The steering of a drive wheel needs hard stops, in case its limit switches fail. One pin on the turning plate runs against either of two on the fixed plate above; all three are to be the same piece.

- The plates face each other 24 mm apart. The lower one is 11.5 mm thick, the upper 15 mm, and both have 12 mm bores.
- All bores lie at a radius of 195 mm: the turning one at 0°, the fixed ones at ±120.9°.
- Contact is wanted at ±115°.
- The limit switches look down at the turning pin's end. Their faces are 22 mm above the lower plate and want a gap of 2 mm.
- The steering drive gives 230 N m at peak.
- Nothing may stick out behind either plate.
- 120 pieces a year.

The angles settle the diameter. Contact comes 5.9° before the bores would meet, which at a radius of 195 mm puts the centres 20 mm apart, so each pin is 20 mm thick. The switch settles the height: 20 mm above the plate leaves its 2 mm gap. Opposing pins then overlap by 16 mm and clear the plates by 4 mm.

At peak torque the contact force is 230 / 0.195 = 1.2 kN, about 12 mm above the shoulder. In the 12 mm stem that makes about 83 MPa, which C45 bears without hardening.

The pin is turned from bar. Its stem is 0.035 mm over the bore for a press fit, and 11 mm long, so it stays within the thinner plate. The wide shoulder lies on the plate and sets the height. One-millimetre chamfers lead the stem in and take the sharp edge off the head.

The part in build123d (millimetres):

```python
"""Stop pin."""

from functools import cache
from build123d import *

STOP_PIN_D = 20
STOP_PIN_H = 20
STOP_SEAT = 12
STOP_SEAT_L = 11
STOP_GRIP = 0.035


def outline(points, mode=Mode.ADD):
    """A polygon in the current sketch, whichever way round its corners are listed."""
    area = sum(a[0] * b[1] - b[0] * a[1] for a, b in zip(points, [*points[1:], points[0]]))
    Polygon(*(points if area > 0 else points[::-1]), align=None, mode=mode)


def turned(profile):
    """Revolves a half section of (radius, z) points about Z into the current part."""
    with BuildSketch(Plane.XZ) as half:
        outline(profile)
    revolve(half.sketch, axis=Axis.Z)


@cache
def make_stop_pin():
    """Origin on its shoulder."""
    r, seat = STOP_PIN_D / 2, (STOP_SEAT + STOP_GRIP) / 2
    with BuildPart() as pin:
        turned([(0, -STOP_SEAT_L), (seat - 1, -STOP_SEAT_L), (seat, 1 - STOP_SEAT_L), (seat, 0), (r, 0), (r, STOP_PIN_H - 1), (r - 1, STOP_PIN_H), (0, STOP_PIN_H)])
    return pin.part


result = make_stop_pin()
```
